The driver's controls on a battery-powered attachment need a removable panel at the cabinet's front corner. It carries a key switch, a mains charging inlet and a charge meter. All three have M22 necks and heads up to 50 mm wide, and reach up to 50 mm inside.

From the cabinet's rear lower corner, y forward and z up, the window behind the panel runs from y = 661 to 891 and z = 50 to 350 mm. Foam tape round it holds the panel 1 mm off the wall. A door ends at y = 633. The cabinet's front face is at y = 925, and its side wall begins to slope back from z = 393. A roof sheet overhangs the front face, with its underside at about z = 388. The front face has pilot holes for two 4.8 mm tapping screws at z = 70 and 330 mm, 19 mm in from the side wall's outer face.

It must keep rain out and open quickly for wiring work. We build 20 a year.

The panel covers the window and wraps round the front corner, so its front fixing is away from the face with the controls. It is 2 mm DC01, laser-cut, folded once and powder-coated.

The face starts at y = 637, 4 mm from the door, and runs from z = 3 to 393, where the side wall starts to slope. The return lies on the cabinet's front and reaches 40 mm inward. It stops at z = 387, so the roof sheet's edge passes over it.

Three 22.4 mm holes stand in a column at y = 773, 99 mm apart, which leaves fingers room between the heads. All lie over the window, so the necks and wires pass freely.

A fourth 22.4 mm hole, at y = 680, takes a quarter-turn latch that grips the window's rear edge, 19 mm away. Two 5.5 mm holes in the return take the front screws.

The panel carries a mains inlet, and powder and foam insulate it from the cabinet, so without an earth of its own a loose wire could make it live. Before it is coated, an M5 x 12 stud is welded to its inner face at y = 850, z = 150, over the window, and masked against the powder. A lead joins the stud to the cabinet's earth point, where the inlet's earth also ends.

The model, in CadQuery:

```python
"""Fascia. The control panel, with a return round the cabinet's front corner.

Here x runs forward and y up from the cabinet's rear lower corner: they are the brief's y and z. z points out of the cabinet, from the panel's inner face.
"""

import math
import cadquery as cq

CLEAR = {4: 4.5, 5: 5.5, 6: 6.6, 8: 9, 10: 11, 12: 13.5, 20: 21}
SHEET = 2  # also its inner bend radius
BASE_FRONT = 925
CABINET_H = 679
CABINET_TOP_L = 639
CABINET_BROW = CABINET_H - (BASE_FRONT - CABINET_TOP_L)
FRONT_SCREW_ZS = (70, 330)
EAVES = 3  # the cabinet's front wall ends so much below the start of the side wall's slope, and the return twice as much, under the roof sheet
DOOR_AT = (52, 3)
FASCIA_REAR = 637
FASCIA_RETURN = 40
LATCH_AT = (680, 201)
CONTROLS, CONTROL_HOLE = ((773, 302), (773, 203), (773, 104)), 22.4  # for 22 mm panel devices, IEC 60947-5-1
FASCIA_STUD, EARTH_STUD_D, EARTH_STUD_L = (850, 150), 5, 12  # M5 weld stud for the earth lead, masked against the powder


def polar(centre, radius, angle):
    return centre[0] + radius * math.cos(math.radians(angle)), centre[1] + radius * math.sin(math.radians(angle))


front, bottom = BASE_FRONT - SHEET, DOOR_AT[1]

panel = (
    cq.Workplane("XY", origin=(FASCIA_REAR, bottom, 0))
    .box(front - FASCIA_REAR, CABINET_BROW - bottom, SHEET, centered=False)
)

# The bend and its leg, drawn in (x, z)
bend = (front, -SHEET)
flange = (
    cq.Workplane("XZ", origin=(0, bottom, 0))
    .moveTo(front, SHEET)
    .threePointArc(polar(bend, 2 * SHEET, 45), polar(bend, 2 * SHEET, 0))
    .lineTo(front + 2 * SHEET, -FASCIA_RETURN)
    .lineTo(front + SHEET, -FASCIA_RETURN)
    .lineTo(front + SHEET, -SHEET)
    .threePointArc(polar(bend, SHEET, 45), (front, 0))
    .close()
    .extrude(-(CABINET_BROW - 2 * EAVES - bottom))
)

control_holes = (
    cq.Workplane("XY")
    .pushPoints([*CONTROLS, LATCH_AT])
    .circle(CONTROL_HOLE / 2)
    .extrude(SHEET)
)
screw_holes = (
    cq.Workplane("YZ", origin=(BASE_FRONT, 0, 0))
    .pushPoints([(z, -FASCIA_RETURN / 2) for z in FRONT_SCREW_ZS])
    .circle(CLEAR[5] / 2)
    .extrude(SHEET)
)
stud = cq.Workplane("XY").moveTo(*FASCIA_STUD).circle(EARTH_STUD_D / 2).extrude(-EARTH_STUD_L)

fascia = panel.union(flange).cut(control_holes).cut(screw_holes).union(stud)

result = fascia
```
